Behind a monitor's cabinet, the electronics need an enclosure that lets warm air from 175 W out upward, with no opening wider than 4 mm. From the tube's axis and the front plane: the cabinet's opening is 645.2 × 495.2 mm at 192 mm depth. Steel stays offer M4 nuts at x = ±278, z = ±60 and ±175, on a face at 206.2 mm.

The chassis is 412.4 mm wide behind its front flanges and 432 mm high, and ends at 445 mm. Its two rear panels, centred at z = ±168, lie on that end, with outer faces at 447.5 mm (upper) and 446.2 mm (lower) and screw heads out to 450.6 mm; each needs 340 × 70 mm left open. A 120 × 150 mm board on the axis reaches 449.6 mm and needs 10 mm of air behind it. Four posts of an outer frame are screwed on at x = ±297 and ±310, z = ±232.7, at 222 mm, and carry its cross bars at 450 to 492 mm; lifting by these bars puts 255 N on this part. Flame class V-0; 20,000 a year.

ABS V0, injection moulded with 3.5 mm walls and drawn front to back, gives the stepped shape in one piece. A 649 × 499 mm ring meets the cabinet, with a 5 mm tongue inside its opening. At 222 mm depth the ring ends in a shoulder that takes the posts. Eight screws share the 255 N, about 32 N each in shear. The load acts at the frame's cross bars, about 265 mm behind the stays, so it also tips the cover with 255 × 0.265 ≈ 67.6 N·m and pulls the outermost screws with up to 67,600 × 175 / (4 × 60² + 4 × 175²) ≈ 86 N each. Bending of the shoulder is to be tested, with the load at those bars.

The cover narrows in two steps to 445 × 457 mm round the chassis. Its back is at 455 mm, which would leave the board only 2 mm, so a tapered bulge goes on to 489 mm and gives it about 36 mm.

Wells bring the fixing screws down to 3 mm of plastic on the stays, so short M4×8 screws do. Collars round the two windows reach in to 448 mm, close to the panels. The top has 62 slots about 3.2 mm wide at their narrowest, formed by a single side core.

The model, in FreeCAD:

```python
"""Rear cover."""

import math
import FreeCAD as App
import Part
from FreeCAD import Vector

CORNER, WALL, DRAFT = 5, 3.5, 0.6
BLEND = WALL / 2  # radius in the corners where walls meet
CABINET_Y = 192
SHOULDER_Y = 222
COVER_Y = 455
LIP = 5  # tongue inside the cabinet's opening
SLOT_W, SLOT_PITCH = 3.2, 10
TOP_SLOTS, TOP_SLOT_L, TOP_SLOT_YS = 31, 44, (324, 376)
COVER_RING, COVER_BODY = (649, 499), (445, 457)
STEP_W, STEP_Y = 524, 262
BULGE, BULGE_END, BULGE_Y = (400, 210), (290, 176), 489  # room for the neck board
WINDOW, WINDOW_Y = (340, 70), 448  # over the two rear panels
FRAME = (651, 501.4)
POST = (44, 36)
POSTS = [(i * (FRAME[0] - POST[0]) / 2, k * (FRAME[1] - POST[1]) / 2) for i in (-1, 1) for k in (-1, 1)]
POST_SCREWS = [(x + dx, z) for x, z in POSTS for dx in (-6.5, 6.5)]
SHEET = 1.2
STAY_REAR_Y = 205
COVER_SCREWS = [(278, z) for z in (-175, -60, 60, 175)]
SIDE_Y = STAY_REAR_Y + SHEET
PANEL_Z = 168


def both_sides(places):
    return [(side * x, z) for side in (1, -1) for x, z in places]


def less(size, wall):
    return size[0] - 2 * wall, size[1] - 2 * wall


def roots(part, y):
    """The edges round all that stands on the widest face at depth y."""
    faces = [
        face
        for face in part.Faces
        if isinstance(face.Surface, Part.Plane)
        and abs(face.Surface.Axis.y) > 0.9999
        and abs(face.CenterOfMass.y - y) < 0.01
    ]
    widest = max(faces, key=lambda face: face.Area)
    outer = widest.OuterWire
    return [edge for wire in widest.Wires if not wire.isSame(outer) for edge in wire.Edges]


def round_rear(part, radius):
    """Rounds the edges of the rearmost face."""
    rear = max(part.Faces, key=lambda face: face.CenterOfMass.y)
    return part.makeFillet(radius, rear.Edges)


def block(y0, y1, size, corner, draft=DRAFT, blend=0):
    """A rounded block of that size at depth y0, narrowing toward y1; blend rounds the edges of its rear end."""
    inset = abs(y1 - y0) * math.tan(math.radians(draft))
    body = flare((y0, size, corner), (y1, less(size, inset), corner - inset))
    return round_rear(body, blend) if blend else body


def copies(part, places):
    return [part.translated(Vector(x, 0, z)) for x, z in places]


def pins(y0, y1, d, places):
    """Round bosses or cores of diameter d at depth y0, narrowing toward y1."""
    length = abs(y1 - y0)
    end = d / 2 - length * math.tan(math.radians(DRAFT))
    return [Part.makeCone(d / 2, end, length, Vector(x, y0, z), Vector(0, y1 - y0, 0)) for x, z in places]


def holes(y0, y1, d, places):
    return [Part.makeCylinder(d / 2, y1 - y0, Vector(x, y0, z), Vector(0, 1, 0)) for x, z in places]


def outline(y, size, corner):
    """A rounded rectangle at depth y."""
    a, b = size[0] / 2, size[1] / 2
    c, k = corner, corner * (1 - math.sqrt(0.5))
    arcs = [
        (Vector(a, y, b - c), Vector(a - k, y, b - k), Vector(a - c, y, b)),
        (Vector(c - a, y, b), Vector(k - a, y, b - k), Vector(-a, y, b - c)),
        (Vector(-a, y, c - b), Vector(k - a, y, k - b), Vector(c - a, y, -b)),
        (Vector(a - c, y, -b), Vector(a - k, y, k - b), Vector(a, y, c - b)),
    ]
    edges = []
    for i, (start, middle, end) in enumerate(arcs):
        edges.append(Part.Arc(start, middle, end).toShape())
        edges.append(Part.LineSegment(end, arcs[(i + 1) % 4][0]).toShape())
    return Part.Wire(edges)


def flare(*sections):
    """Straight flanks between rounded rectangles, each given as depth, size and corner."""
    return Part.makeLoft([outline(*section) for section in sections], True, True)


def rectangle(z, size):
    a, b = size[0] / 2, size[1] / 2
    return Part.makePolygon(
        [Vector(-a, -b, z), Vector(a, -b, z), Vector(a, b, z), Vector(-a, b, z), Vector(-a, -b, z)]
    )


def top_slots():
    """Vent slots through the top wall, widening outward."""
    size = (SLOT_W + 0.4, TOP_SLOT_L)
    z = COVER_BODY[1] / 2 - 7
    slot = Part.makeLoft(
        [rectangle(z, less(size, 10 * math.tan(math.radians(1.5)))), rectangle(z + 10, size)], True, True
    )
    places = [((i - (TOP_SLOTS - 1) / 2) * SLOT_PITCH, y) for y in TOP_SLOT_YS for i in range(TOP_SLOTS)]
    return [slot.translated(Vector(x, y, 0)) for x, y in places]


def cover_room():
    """The room that lies a wall's thickness inside the rear cover."""
    shoulder = SHOULDER_Y - WALL
    body = (
        block(CABINET_Y, shoulder, less(COVER_RING, WALL), CORNER - 0.8 * WALL, blend=BLEND)
        .fuse(block(shoulder, STEP_Y - WALL, less((STEP_W, COVER_BODY[1]), WALL), 30 - WALL, blend=BLEND))
        .fuse(block(shoulder, COVER_Y - WALL, less(COVER_BODY, WALL), 10 - WALL, blend=BLEND))
        .removeSplitter()
        .fuse(
            flare(
                (COVER_Y - WALL, less(BULGE, 0.6 * WALL), 10 - WALL),
                (BULGE_Y - WALL, less(BULGE_END, 0.6 * WALL), 10 - WALL),
            )
        )
    )
    return round_rear(body, BLEND)


windows, screws = [(0, -PANEL_Z), (0, PANEL_Z)], both_sides(COVER_SCREWS)

# blends the step into the sides, and runs out at top and bottom
cove = block(SHOULDER_Y, STEP_Y, COVER_RING, CORNER).fuse(block(SHOULDER_Y, COVER_Y, COVER_BODY, 10))
cove = cove.removeSplitter()
cove = cove.makeFillet(BLEND, roots(cove, STEP_Y))
cove = cove.common(block(SHOULDER_Y, COVER_Y, (STEP_W, COVER_BODY[1]), 30)).removeSplitter()

cover = (
    block(CABINET_Y, SHOULDER_Y, COVER_RING, CORNER)
    .fuse(cove)
    .fuse(flare((COVER_Y, BULGE, 10), (BULGE_Y, BULGE_END, 10)))
)
cover = cover.makeFillet(BLEND, roots(cover, SHOULDER_Y) + roots(cover, COVER_Y))
cover = (
    cover.fuse(block(CABINET_Y, CABINET_Y - LIP, less(COVER_RING, 2.2), 3))
    .cut(cover_room())
    .cut(block(CABINET_Y - LIP, CABINET_Y, less(COVER_RING, WALL - 0.1), 2.2))
    .fuse(copies(block(COVER_Y - WALL, WINDOW_Y, less(WINDOW, -2.5), 5), windows))
    .fuse(pins(SHOULDER_Y - WALL, SIDE_Y, 16, screws))
)
cover = cover.makeFillet(BLEND, roots(cover, SHOULDER_Y - WALL) + roots(cover, COVER_Y - WALL))
cover = (
    cover.cut(copies(block(COVER_Y, WINDOW_Y, WINDOW, 3, draft=2), windows))
    .cut(pins(SHOULDER_Y, SIDE_Y + 3, 10.5, screws))
    .cut(holes(SIDE_Y, SHOULDER_Y, 4.5, screws + POST_SCREWS))
    .cut(top_slots())
)

result = cover
Part.show(result)
```
